A small cabinet door, 1.6 kg, turns at its lower corner on a long shoulder screw that stands up into the door. I need the piece inside the door that guides this screw.

Take the door's underside as zero. The shoulder is 6 mm in diameter and runs up to 68.4 mm, where a 10 mm head begins. Its axis lies 7 mm behind the door's front face and 7 mm in from its side face. Both are 1.5 mm mild steel, folded with a 1.5 mm inside radius, and the bottom flange is 1.5 mm thick as well. Allow for 50 N pressed down on the free edge, 340 mm from the pin; a second pivot sits 317 mm up. The door is powder coated afterwards. 400 a year.

The axis is 7 mm from both outer faces and the sheet takes 1.5 of that, so a round sleeve 11 mm in diameter touches skin and side wall together. It locates itself in the corner and can be welded to both. The fold's 1.5 mm radius stays clear of it.

The bore is 6.4 mm, which leaves room for powder coat and for a slightly drawn weld. I make the sleeve 62 mm long and set it from 5.6 to 67.6 mm. That clears the bottom flange and stops 0.8 mm short of the screw's head, so the door can't bind.

Pressing 50 N on the free edge puts 50 x 340/317 = 54 N sideways on the pin, nothing for a steel sleeve. Plain S235 bar, drilled and turned, welds well to the door and takes the same coat.

CAD program (build123d, mm):

```python
"""Hinge barrel. z = 0 is its lower end, which sits 5.6 mm above the door's underside."""

from build123d import *

def outline(points, plane=Plane.XZ):
    """A closed outline; a third number at a point rounds that corner."""
    with BuildSketch(mode=Mode.PRIVATE) as sketch:
        with BuildLine():
            Polyline(*[p[:2] for p in points], close=True)
        make_face()
        for p in points:
            if len(p) > 2:
                fillet(sketch.vertices().sort_by_distance((p[0], p[1], 0))[0], p[2])
    return plane * sketch.sketch


def ring_profile(inner, outer, z0, z1):
    return [(inner / 2, z0), (outer / 2, z0), (outer / 2, z1), (inner / 2, z1)]


PANEL_T = 1.5
PIVOT_IN = 7
PIVOT_HOLE = 6.4
BARREL_L = 62
BARREL_D = 2 * (PIVOT_IN - PANEL_T)

with BuildPart() as barrel:
    revolve(outline(ring_profile(PIVOT_HOLE, BARREL_D, 0, BARREL_L)), Axis.Z)

result = barrel.part
```
